This cap closes the neck under a drone's 20 L pesticide tank and carries the hose coupling.

Measured from the neck's end face:

- The neck has a right-handed thread, 60 mm over its crest, pitch 6 mm, 2.6 mm deep, 2.7 mm wide at half depth, flanks of 10 degrees. The bead's middle runs two turns, between 6 and 18 mm from the end; the neck is 23 mm long. Its end face is flat from 34 to 48.8 mm across, with a 3 mm bevel round it.
- A strainer's flange, 37.5 mm across and 1.6 mm thick, lies on the end face and must be held there.
- Round it goes a flat rubber seal, 56 x 38 x 2 mm, which should stay in the cap when this is taken off.
- The coupling has a G1/4 male thread 7 mm long, on the neck's axis.
- Pressure is 0.06 bar of liquid, about 15 N on the cap.
- It is opened by wet, gloved hands to clean the strainer.
- 2,000 a year.

Polypropylene resists farm chemicals and moulds well. The liquid's load is only 15 N. The squeezed seal pushes harder, with some 300 N even in soft rubber (740 mm2 at 0.4 MPa), but that is under 1 MPa on the thread's flanks. So grip and sealing decide the shape.

The roof is 2.5 mm thick and bears on the strainer's flange. That stops the cap with the seal pressed from 2 to 1.6 mm, a fifth, however hard it is turned. The bore is 55.4 mm at the roof, a little tighter than the seal, which therefore stays in.

I mould the bore plain and cut the thread on a lathe. This saves an unscrewing core, which 2,000 caps a year would hardly repay. The thread has 0.3 mm of radial play and runs out on a 45 degree cone at both ends, so no thin feather of plastic is left.

Outside it is 66 mm across, with six ribs for gloves. A 6 mm boss gives the G1/4 port 8.5 mm of length, more than the coupling's 7 mm.

The part in CadQuery (millimetres):

```python
"""Outlet cap, drawn upside down: z = 0 is the neck's end face, and z points down, away from the tank."""

import math
import cadquery as cq

DRAFT = 1
PIN_DRAFT = 0.5
NECK_D, NECK_HIGH, NECK_PITCH, NECK_BEAD = 60, 23, 6, 2.6  # the neck is an S60 x 6 (DIN 60) canister neck
BEAD_START, BEAD_TURNS, BEAD_WIDE, BEAD_FLANK = 5, 2, 2.7, 10  # the width is at half depth
CAP_PLAY, FLANK_PLAY, CAP_RELIEF = 0.3, 0.5, 6.5  # a cap's thread is cut after moulding
OUTLET_CAP_D = 66
CAP_WALL = 2.5
CAP_GAP = 2.5
CAP_RIBS = 6
SEAL_GAP = 1.6
PORT_BOSS = (19, 6)  # on the outlet cap
G14, G14_CORE = (13.16, 1.337), 11.8  # ISO 228 port: major diameter and pitch, and the hole for the tap


def tan(degrees):
    return math.tan(math.radians(degrees))


def post(d, z0, z1, draft=0):
    """A round post of diameter d at z0; the draft narrows it toward z1."""
    base, up, high = cq.Vector(0, 0, z0), cq.Vector(0, 0, math.copysign(1, z1 - z0)), abs(z1 - z0)
    if draft:
        solid = cq.Solid.makeCone(d / 2, d / 2 - high * tan(draft), high, base, up)
    else:
        solid = cq.Solid.makeCylinder(d / 2, high, base, up)
    return cq.Workplane(obj=solid)


def bead_half(r, play=0):
    """Half the thread's width at a radius."""
    return (BEAD_WIDE + play) / 2 + ((NECK_D - NECK_BEAD) / 2 - r) * tan(BEAD_FLANK)


def bead(start, turns, crest=NECK_D / 2, play=0):
    """Turns of a neck's right-handed thread, or with play, of the groove that it runs in."""
    root = NECK_D / 2 - NECK_BEAD - 0.35
    helix = cq.Wire.makeHelix(NECK_PITCH, NECK_PITCH, (root + crest) / 2)
    turn = (
        cq.Workplane("XZ")
        .polyline([(r, s * bead_half(r, play)) for r, s in ((root, -1), (crest, -1), (crest, 1), (root, 1))])
        .close()
        .sweep(cq.Workplane(obj=helix), isFrenet=True)
    )
    return [turn.translate((0, 0, start + k * NECK_PITCH)) for k in range(turns)]


CAP_RIM, CAP_TOP = CAP_GAP - NECK_HIGH, SEAL_GAP + CAP_WALL
PORT_FACE = CAP_TOP + PORT_BOSS[1]
CAP_BORE, CAP_ROOT = NECK_D - 2 * (NECK_BEAD - CAP_PLAY), NECK_D + 2 * CAP_PLAY
CAP_RELIEF_D, CAP_BEVEL = CAP_ROOT + 0.1, 3
GROOVE_START = BEAD_START - NECK_PITCH - NECK_HIGH + FLANK_PLAY / 2 - 0.05  # its lower flank bears on the neck's thread


def screw_cap(d, threaded):
    """A ribbed cap on a neck that ends at z = 0; its seal lies between them."""
    rib = post(4, CAP_RIM, CAP_TOP - 2, DRAFT).val()
    ribs = cq.Workplane("XY").polarArray(d / 2 - 1, 0, 360, CAP_RIBS).eachpoint(lambda loc: rib.moved(loc))
    cap = (
        post(d, CAP_RIM, CAP_TOP, DRAFT)
        .faces(">Z")
        .edges()
        .fillet(1.5)
        .union(ribs)
        .cut(post(CAP_BORE, SEAL_GAP, CAP_RIM, -PIN_DRAFT))
        .cut(post(CAP_RELIEF_D, CAP_RIM, CAP_RIM + CAP_BEVEL, 45))  # both ends of the thread run out on a cone
    )
    if threaded:
        above = cq.Workplane("XY", origin=(0, 0, -1)).box(2 * d, 2 * d, NECK_HIGH, centered=(True, True, False))
        for turn in bead(GROOVE_START, BEAD_TURNS + 2, CAP_ROOT / 2, FLANK_PLAY):
            cap = cap.cut(turn.cut(above))
        cap = cap.cut(post(CAP_RELIEF_D, 0, -CAP_RELIEF))
        cap = cap.cut(post(CAP_RELIEF_D, -CAP_RELIEF, -CAP_RELIEF - CAP_BEVEL, 45))
    return cap


threaded = True

result = (
    screw_cap(OUTLET_CAP_D, threaded)
    .union(post(PORT_BOSS[0], CAP_TOP, PORT_FACE, DRAFT))
    .cut(post(G14[0], SEAL_GAP, PORT_FACE) if threaded else post(G14_CORE - 0.2, SEAL_GAP, PORT_FACE, DRAFT))
)
```
